Two air cylinders carry the weight of a vertical tool slide, and this crosspiece passes their pull to the slide's lower end. Their rod ends are M4 studs, 119 mm apart, placed evenly about the slide's centre. The slide's flat underside is 80 mm wide, with two M3 threads 59 mm apart on the same line. That line is 7 mm behind the tool face, and nothing may stand in front of this face. Each cylinder pulls up with 55 N, all the time, while the slide travels 50 mm over workpieces. The requirement is 50 pieces a year.

The pull presses the crosspiece up against the slide, so the slide's edges carry the load, and the screws locate the bar and keep its middle from bowing. That leaves just 19.5 mm of overhang from each edge to the rod.

A flat bar 131 x 10 x 5 mm is enough: 55 x 19.5 = 1,070 N mm on a section modulus of 41.7 mm³ gives 26 MPa at the slide's edge. At the screw holes, where 27.5 mm³ is left, it is at most 39 MPa. The end bends by a few hundredths of a millimetre. The bar itself takes only 5 mm of height over the workpieces.

The 10 mm width is centred on the rods' line, so its front stays 2 mm behind the tool face. The holes are plain, 3.4 mm for the slide's screws and 4.5 mm for the studs, whose clearance takes up small errors in the cylinders' spacing. It is milled from 7075 flat bar and anodised.

The model, in CadQuery:

```python
"""Z yoke. x = 0 is the slide's centre, z = 0 the slide's underside, on which the bar's top lies; the tool face is at y = -41.5 and looks toward -y."""

import cadquery as cq

METRIC = {3: (0.5, 3.4, 6.5, 5.5, 2.5), 4: (0.7, 4.5, 8, 7, 3), 5: (0.8, 5.5, 9.5, 8.5, 4), 6: (1, 6.6, 11, 10, 5), 8: (1.25, 9, 15, 13, 6), 10: (1.5, 11, 18, 16, 8)}
CYLINDER_X = 59.5
CYLINDER_Y = -34.5
YOKE_H, YOKE_W, YOKE_SCREWS = 5, 10, [(-29.5, CYLINDER_Y), (29.5, CYLINDER_Y)]

yoke = (
    cq.Workplane("XY")
    .center(0, CYLINDER_Y)
    .rect(2 * CYLINDER_X + 12, YOKE_W)
    .extrude(-YOKE_H)
    .edges("|Z")
    .fillet(3)
)
yoke = (
    yoke.copyWorkplane(cq.Workplane("XY"))
    .pushPoints(YOKE_SCREWS)
    .circle(METRIC[3][1] / 2)
    .cutBlind(-YOKE_H)
)
yoke = (
    yoke.copyWorkplane(cq.Workplane("XY"))
    .pushPoints([(s * CYLINDER_X, CYLINDER_Y) for s in (-1, 1)])
    .circle(METRIC[4][1] / 2)
    .cutBlind(-YOKE_H)
)

result = yoke
```
